Join a robot's upper arm to its rolling forearm. Origin on the roll axis, X forward, Z up; the elbow axis runs along Y at Z−125.

- Elbow reducer: 94 carrier on a face at Y−31, from −Y; nine M8 on a 62 circle, 6 mm dowel at radius 40. 610 N m.
- Its motor plate: 80 spigot at Y46, four M5 on 98; pinion seal 47 × 7 between.
- Roll reducer, from the rear: 107 flange at X50, 86 body, ten M5 on 96.
- Forearm shaft: 110 × 16 bearing at X153; 120 × 7 seal and cover at X182, twelve M3 on 132.
- A 10 mm lead enters by an M32 × 1.5 fitting at X122, Y−85 and coils out to radius 74.
- Wire feeder: M6 at X44 and 174, Y±32, Z89.
- Stop: 8 kN at radius 68.5 to 82.5 about the elbow, 5 to 56° forward of upright, Y−74 to −57.

Light; IP54; 400 a year.

Two drives cross here, so the housing is two round bodies: a barrel along the roll axis and a 122 mm hub along the elbow axis, tied by a gusset 86 mm wide. Its weight hangs on the arm, hence aluminium A356. At 400 a year, sand casting with two cores gives the rooms that no cutter could reach.

The coiling lead shapes the barrel. It swells to radius 74, so the room is 75 and the barrel 83, with an 8 mm wall; both ends then narrow to the reducer and the bearing. The seats for the roll reducer's body and the bearing are bored from the front in one set-up, because the shaft runs in both.

A 20 mm wall holds the pinion's seal, and the nine M8 screws clamp it to the elbow reducer. The stop is a block cast on the gusset, reaching sideways into the other lug's path. Flat pads on top take the feeder.

The model, in build123d:

```python
"""Elbow housing."""

from collections import namedtuple
from functools import cache
from math import cos, radians, sin, tan
from build123d import *

ELBOW_RISE = 125
UP = (0, 0, 1)
LEFT = (0, 1, 0)
RIGHT = (0, -1, 0)
FRONT = (1, 0, 0)
REAR = (-1, 0, 0)
DRAFT, STOCK, BLEND = 1, 3, 5  # sand castings: draft angle, machining stock, radius of inside corners
PLAY = 0.03
FLOAT = 0.4
Metric = namedtuple("Metric", "pitch clear head key")
M = {3: Metric(0.5, 3.4, 5.5, 2.5), 4: Metric(0.7, 4.5, 7, 3), 5: Metric(0.8, 5.5, 8.5, 4), 6: Metric(1, 6.6, 10, 5),
     8: Metric(1.25, 9, 13, 6), 10: Metric(1.5, 11, 16, 8), 12: Metric(1.75, 13.5, 18, 10)}
FINE_PITCH = 1.5  # of the threads over M12
DRILL_POINT = tan(radians(20))  # 140 degree drills
MARK_W, MARK_DEPTH = 6, 4  # zero marks: each joint has a slot on both of its links, and a gauge plate drops into the pair
Dowel = namedtuple("Dowel", "d length pressed")  # ISO 8734, and how deep it is pressed in
LINK_DOWEL = Dowel(6, 16, 10)
Holes = namedtuple("Holes", "at d depth kind fine", defaults=["through", None])  # kind: through, blind, counterbore, reamed, dowel, tapped, tapped through; fine: a thread's pitch, if not the usual one
Bore = namedtuple("Bore", "at d depth lead", defaults=[0.5])
Flat = namedtuple("Flat", "at w h r stock")  # a rounded rectangle, cleared down to the place
Land = namedtuple("Land", "at outer inner stock")  # a ring, cleared down to the place


def seat(x, y, z, out):
    return Location(Plane((x, y, z), x_dir=LEFT if out in (FRONT, REAR) else FRONT, z_dir=out))


def ring(place, circle, count, start=0):
    return [place * Rot(0, 0, start + 360 * k / count) * Pos(circle / 2, 0, 0) for k in range(count)]


def grid(place, xs, ys=(0,)):
    return [place * Pos(x, y, 0) for x in xs for y in ys]


def lifted(places, height):
    return [place * Pos(0, 0, height) for place in places]


def polar(radius, angle):
    return radius * cos(radians(angle)), radius * sin(radians(angle))


def pitch_of(d, fine=None):
    return fine or (M[d].pitch if d in M else FINE_PITCH)


def pilot_depth(holes):
    """How deep the tap drill of a blind thread goes at its full diameter."""
    return holes.depth + 3 * pitch_of(holes.d, holes.fine)


def dowel_seat(dowel, place):
    """The hole that a dowel is pressed into."""
    return Holes([place], dowel.d, dowel.pressed + 0.5, "dowel")


def zero_mark(place, start, end, depth=MARK_DEPTH):
    """A slot along the x of a place on a face."""
    return Flat(place * Pos((start + end) / 2, 0, -depth), end - start, MARK_W, MARK_W / 2, depth + 1)


def outline(points, plane=Plane.XY):
    with BuildSketch(plane) as sketch:
        Polygon(*points, align=None)
    return sketch.sketch


def rounded(place, w, h, r):
    """A rounded rectangle, slot or circle on a place."""
    with BuildSketch(Plane(place)) as sketch:
        if w == h == 2 * r:
            Circle(r)
        elif h == 2 * r:
            SlotOverall(w, h)
        elif r:
            RectangleRounded(w, h, r)
        else:
            Rectangle(w, h)
    return sketch.sketch


def disc(place, d):
    return rounded(place, d, d, d / 2)


def sector(place, inner, outer, start, end):
    with BuildSketch(Plane(place)) as sketch:
        with BuildLine():
            a = CenterArc((0, 0), inner, start, end - start)
            b = CenterArc((0, 0), outer, start, end - start)
            Line(a @ 0, b @ 0)
            Line(a @ 1, b @ 1)
        make_face()
    return sketch.sketch


def turn(profile, place=Location(), mode=Mode.ADD):
    """Revolves (radius, height) points about the z of a place."""
    plane = Plane(place)
    revolve(outline(profile, Plane(place * Rot(90, 0, 0))), Axis(plane.origin, plane.z_dir), mode=mode)


def draw(sketch, way, ahead, behind=0, draft=DRAFT, mode=Mode.ADD):
    """Extrudes a sketch that lies on the parting, with draft to one side or both."""
    face = sketch.face()
    halves = [Solid.extrude_taper(face if face.normal_at().dot(v) > 0 else -face, v, draft) for v in (Vector(way) * ahead, Vector(way) * -behind) if v.length]
    add(halves[0].fuse(*halves[1:]) if halves[1:] else halves[0], mode=mode)


def cutter(feature):
    """The profile that a hole, bore or land sweeps."""
    if isinstance(feature, Land):
        a, b = feature.inner / 2, feature.outer / 2
        return [(a, 0), (b, 0), (b, feature.stock), (a, feature.stock)]
    r, depth = feature.d / 2, feature.depth
    if isinstance(feature, Bore):
        mouth = [(r + feature.lead, 0), (r, -feature.lead)] if feature.lead else [(r, 0)]
        return [(0, 0), *mouth, (r, -depth), (0, -depth)]
    if feature.kind == "tapped":
        core, deep = r - pitch_of(feature.d, feature.fine) / 2, pilot_depth(feature)
        return [(0, 0), (r, 0), (r, -depth), (core, -depth), (core, -deep), (0, -deep - core * DRILL_POINT)]
    return [(0, 0), (r, 0), (r, -depth), (0, -depth - r * DRILL_POINT * (feature.kind in ("dowel", "blind")))]


def swept(feature):
    """The room that a feature clears."""
    if isinstance(feature, Flat):
        return [Solid.extrude(rounded(feature.at, feature.w, feature.h, feature.r).face(), Plane(feature.at).z_dir * feature.stock)]
    room = Solid.revolve(Face(Wire.make_polygon([(r, 0, z) for r, z in cutter(feature)])), 360, Axis.Z)
    return [place * room for place in (feature.at if isinstance(feature, Holes) else [feature.at])]


def machine(*features):
    add([room for feature in features for room in swept(feature)], mode=Mode.SUBTRACT)


Motor = namedtuple("Motor", "frame circle screw pilot boss flange length shaft_d shaft_l key key_from key_to end_screw end_depth")
MAIN_MOTOR = Motor(130, 145, 8, 110, 5, 12, 132, 22, 55, 6, 12, 40, 6, 22)  # servo flange 145 / 110
ELBOW_MOTOR = Motor(80, 90, 6, 70, 3, 8, 104, 19, 35, 6, 8, 28, 6, 18)  # flange 90 / 70
Cycloid = namedtuple("Cycloid", "motor gap carrier recess circle count screw wall lip flange seat back end pilot case_circle case_screw carrier_end module pinion wheel face")
MAIN = Cycloid(MAIN_MOTOR, 92, 140, 10, 90, 12, 10, 20, 14, 190, 29, 55, 73, 160, 175, 8, 60, 1, 20, 60, 10)
SMALL = Cycloid(ELBOW_MOTOR, 87, 94, 14, 62, 9, 8, 20, 17, 133, 24, 44, 62, 113, 123, 5, 51, 0.8, 18, 48, 8)
Gland = namedtuple("Gland", "cord width depth")  # an O-ring and its groove: squeezed 19 to 24 percent
FACE_GLAND = Gland(2.5, 3.2, 1.9)
FACE_RING_BORE = {MAIN: 62, SMALL: 42}
Pinion = namedtuple("Pinion", "start hub hub_end seal_d shank neck neck_from way")
PINION = {MAIN: Pinion(8, 35, 83, 52, 22, 17, 135, 12), SMALL: Pinion(6, 30, 84, 47, 16, 12, 124, 11)}
SEAL_WIDTH = 7
DOWEL_RADIUS = {MAIN: 60, SMALL: 40}
PLUG_THREAD = 10
PLUG_TAPPED = 13
TAPER_PITCH = 1
GREASE_WAY_D, GREASE_WAY_Z = 6, -7  # grease enters at the gear end of a reducer, and leaves between its carrier and the pinion's seal


def carrier_holes(unit, place):
    return ring(place, unit.circle, unit.count)


def carrier_dowel(unit, place):
    return place * Pos(*polar(DOWEL_RADIUS[unit], 180 / unit.count))


def grease_way(place, angle, radius):
    """Where the outlet's drilling begins; it runs in to the pinion between two of the carrier's screws."""
    return place * Rot(0, 0, angle) * seat(radius, 0, GREASE_WAY_Z, FRONT)


def grease_outlet(unit, mouth, radius):
    thread = Holes([mouth], PLUG_THREAD, PLUG_TAPPED, "tapped", TAPER_PITCH)
    return [thread, Holes(lifted([mouth], -pilot_depth(thread)), GREASE_WAY_D, radius - pilot_depth(thread) - PINION[unit].hub / 2)]


def carrier_seat(unit, place, bore):
    """What a housing needs for a carrier: place is the carrier's face, z toward the reducer. Gives the features of the reducer side and of the motor side."""
    back, seal, middle = place * Rot(180, 0, 0) * Pos(0, 0, unit.wall), PINION[unit].seal_d, FACE_RING_BORE[unit] + FACE_GLAND.cord
    groove = Land(place * Pos(0, 0, -FACE_GLAND.depth), middle + FACE_GLAND.width, middle - FACE_GLAND.width, FACE_GLAND.depth)  # keeps the grease from the screw holes
    way = Bore(place, PINION[unit].hub + 2 * STOCK, unit.wall - SEAL_WIDTH + 0.5, 0)  # cut with the carrier's seat; the motor's side is centred on it
    outer = [Bore(place * Pos(0, 0, unit.recess), unit.carrier, unit.recess), way, groove, Holes(carrier_holes(unit, place), M[unit.screw].clear, unit.wall + STOCK + 1),
             dowel_seat(LINK_DOWEL, carrier_dowel(unit, place))]
    inner = [Flat(back, bore - 1, bore - 1, (bore - 1) / 2, 14), Bore(back, seal, SEAL_WIDTH + 0.5)]
    return outer, inner


def carrier_core(unit, bore):
    """The core through a carrier's seat, from the reducer's side (z up) to the motor's face."""
    recess, way, room = unit.carrier / 2 - STOCK, PINION[unit].hub / 2, bore / 2 - STOCK
    return [(0, unit.recess + 8), (recess, unit.recess + 8), (recess, STOCK), (way, STOCK), (way, -unit.wall - STOCK), (room, -unit.wall - STOCK), (room, -unit.gap - 8), (0, -unit.gap - 8)]


CLAMP_EAR = 8  # from a conduit's side to the clamp's screw
ELBOW_CONDUIT = 15


def clamp_holes(place, conduit):
    return grid(place, (-conduit / 2 - CLAMP_EAR, conduit / 2 + CLAMP_EAR))


LUG_RADII = {MAIN: (97, 111), SMALL: (68.5, 82.5)}
ELBOW_MARK = 169


def about_y(x, y, z):
    """A place on an axis across the arm, whose angles count forward from upright."""
    return Location(Plane((x, y, z), x_dir=UP, z_dir=LEFT))


def rim_mark(x, y, z, angle, radius):
    """The zero mark in the rim of a housing, facing that of the upper arm's lug."""
    return zero_mark(about_y(x, y, z) * Rot(180, 0, -angle), radius - 10, radius + 8)


def stop_lug(place, unit, angles, length):
    """A block that reaches out over the reducer, into the path of the upper arm's lug."""
    (inner, outer), (start, end), draft = LUG_RADII[unit], angles, 1.6
    loft([sector(place, inner, outer, start, end), sector(place * Pos(0, 0, -length), inner + draft, outer - draft, start + 1.2, end - 1.2)], ruled=True)


FITTING_THREAD = 32
ELBOW_Y = -31
BARREL_REAR, BARREL_FRONT, BARREL_R = -10, 182, 83
BARREL = [(58, BARREL_REAR), (BARREL_R, 58), (BARREL_R, 130), (71, BARREL_FRONT)]
ALONG = seat(0, 0, 0, FRONT)
ELBOW = seat(0, ELBOW_Y, -ELBOW_RISE, RIGHT)
ELBOW_HUB_R = 61
ELBOW_BORE = 80
PLATE_T = 10
PLATE_CIRCLE = 98
MOTOR_3_Y = ELBOW_Y + SMALL.gap
PLATE_SEAT = seat(0, MOTOR_3_Y - PLATE_T, -ELBOW_RISE, LEFT)
GUSSET, GUSSET_HALF = [(128, -75), (51, -152), (-6, -ELBOW_RISE), (-6, -36), (128, -36)], 43
ELBOW_CLAMP = Pos(GUSSET[0][0], 0, GUSSET[0][1]) * Rot(0, 135, 0) * Pos(44, 0, 0)
ELBOW_STOP = (5, 56)  # degrees forward from square to the forearm
TOP_PADS, TOP_PAD_W, TOP_PAD_Z = (44, 174), 84, 89
ELBOW_FITTING = seat(122, -BARREL_R - 2, 0, RIGHT)
ROLL_SEAT_X = 50
ROLL_FLANGE_D = 107
ROLL_BODY_D = 86
ROLL_CIRCLE = 96
ROLL_SCREWS = 10
ROLL_BEARING, ROLL_BEARING_X, ROLL_SEAL = (80, 110, 16), 153, (105, 120)  # 6916 bearing and lip seal
RING_CIRCLE = 132
RING_SCREWS = 12
ELBOW_OUTLET = grease_way(ELBOW, 180, ELBOW_HUB_R)
ELBOW_BLOCK, ELBOW_BLOCK_W = about_y(0, 0, -ELBOW_RISE) * Rot(0, 0, 110) * Pos(ELBOW_HUB_R + 8, 0, 0), 22  # seat for the user's hose clip


def roll_holes(place):
    return ring(place, ROLL_CIRCLE, ROLL_SCREWS, 180 / ROLL_SCREWS)


_elbow_outer, _elbow_inner = carrier_seat(SMALL, ELBOW, ELBOW_BORE)
_rear, _front = seat(BARREL_REAR, 0, 0, REAR), seat(BARREL_FRONT, 0, 0, FRONT)
ELBOW_RIGHT = [Land(ELBOW * Pos(0, 0, SMALL.recess), 2 * ELBOW_HUB_R + 2, 80, 5), *_elbow_outer, rim_mark(0, ELBOW_Y - SMALL.recess, -ELBOW_RISE, ELBOW_MARK, ELBOW_HUB_R),
               Flat(ELBOW_FITTING, 66, 66, 33, 4), Holes([ELBOW_FITTING], FITTING_THREAD, 14, "tapped through")]
ELBOW_LEFT = [Land(PLATE_SEAT, 2 * ELBOW_HUB_R + 2, 66, 5), Bore(PLATE_SEAT, ELBOW_BORE, SMALL.gap - PLATE_T - SMALL.wall - STOCK), *_elbow_inner, Holes(ring(PLATE_SEAT, PLATE_CIRCLE, 4), 5, 12, "tapped")]
ELBOW_REAR = [Land(_rear, 122, 84, 6), Bore(_rear, ROLL_FLANGE_D + 1, ROLL_SEAT_X - BARREL_REAR)]
ROLL_PILOT = Bore(seat(ROLL_SEAT_X, 0, 0, REAR), ROLL_BODY_D, 17)  # bored from the front, in line with the bearing's seat
ELBOW_FRONT = [Flat(_front * Pos(0, 8, 0), 160, 186, 0, 6), Bore(_front, ROLL_SEAL[1], SEAL_WIDTH), Bore(_front * Pos(0, 0, -SEAL_WIDTH), ROLL_BEARING[1] + PLAY, BARREL_FRONT - SEAL_WIDTH - ROLL_BEARING_X + FLOAT),
               Holes(ring(_front, RING_CIRCLE, RING_SCREWS, 15), 3, 8, "tapped"), Holes([_front * Pos(0, 79, 0)], 5, 7, "tapped")]
ELBOW_TOP = [*[Flat(Pos(x, 0, TOP_PAD_Z), 36, TOP_PAD_W + 20, 9, 4) for x in TOP_PADS], Holes(grid(Pos(0, 0, TOP_PAD_Z), TOP_PADS, (-32, 32)), 6, 10, "tapped")]
ELBOW_JIG = [Holes(roll_holes(ROLL_PILOT.at), 5, 13, "tapped"), Holes(clamp_holes(ELBOW_CLAMP, ELBOW_CONDUIT), 5, 10, "tapped"),
             *grease_outlet(SMALL, ELBOW_OUTLET, ELBOW_HUB_R), Holes([ELBOW_BLOCK * seat(0, 0, 0, FRONT)], 6, 10, "tapped")]


@cache
def elbow_housing_blank():
    hub = about_y(0, 0, -ELBOW_RISE)
    (rear_r, rear), (front_r, front) = BARREL[0], BARREL[-1]
    with BuildPart() as blank:
        turn([(0, rear - 6), (rear_r, rear - 6), *BARREL, (front_r, front + 6), (0, front + 6)], ALONG)
        fillet([e for e in blank.edges().filter_by(GeomType.CIRCLE) if e.radius > BARREL_R - 0.1], 20)
        draw(outline(GUSSET, Plane.XZ), LEFT, GUSSET_HALF, GUSSET_HALF)
        fillet([e for e in blank.edges(Select.NEW) if abs(e.center().Y) > GUSSET_HALF - 0.5], BLEND)
        draw(rounded(seat((rear + front) / 2, 0, 0, LEFT), front - rear + 2 * STOCK + 2, 400, 0), LEFT, 90, 90, mode=Mode.INTERSECT)
        draw(disc(hub, 2 * ELBOW_HUB_R), LEFT, MOTOR_3_Y - PLATE_T + STOCK, SMALL.recess - ELBOW_Y + STOCK)
        stop_lug(hub, SMALL, ELBOW_STOP, 74)
        draw(rounded(ELBOW_BLOCK * Pos(-9, 0, 0), 18, ELBOW_BLOCK_W, 3), LEFT, ELBOW_BLOCK_W / 2, ELBOW_BLOCK_W / 2)
        for x, length in zip(TOP_PADS, (17, 21)):  # seats for a wire feeder
            draw(rounded(seat(x + (length - 17) / 2, 0, 70, LEFT), length, 2 * (TOP_PAD_Z + STOCK - 70), 0), LEFT, TOP_PAD_W / 2, TOP_PAD_W / 2)
        turn([(0, -30), (36, -30), (31, 2), (0, 2)], ELBOW_FITTING)
    return blank.part


@cache
def barrel_core():
    """Reducer seat, the room in which the wrist lead coils, and the bearing seat."""
    flange, body, room, bearing = (ROLL_FLANGE_D + 1) / 2 - STOCK, ROLL_BODY_D / 2 - STOCK, BARREL_R - 8, ROLL_BEARING[1] / 2 - 4
    with BuildPart() as core:
        turn([(0, BARREL_REAR - 10), (flange, BARREL_REAR - 10), (flange, ROLL_SEAT_X - STOCK), (body, ROLL_SEAT_X - STOCK), (body, ROLL_SEAT_X + 16), (45, ROLL_SEAT_X + 16), (52, ROLL_SEAT_X + 20),
              (room - 4, ROLL_SEAT_X + 20), (room, ROLL_SEAT_X + 24), (room, 130), (room - 4, 144), (bearing, 146), (bearing, BARREL_FRONT + 10), (0, BARREL_FRONT + 10)], ALONG)
    return core.part


@cache
def elbow_hub_core():
    with BuildPart() as core:
        turn(carrier_core(SMALL, ELBOW_BORE), ELBOW)
    return core.part


with BuildPart() as housing:
    add(elbow_housing_blank())
    add([barrel_core(), elbow_hub_core()], mode=Mode.SUBTRACT)
    machine(*ELBOW_RIGHT, *ELBOW_LEFT, *ELBOW_REAR, ROLL_PILOT, *ELBOW_FRONT, *ELBOW_TOP, *ELBOW_JIG)

result = housing.part
```
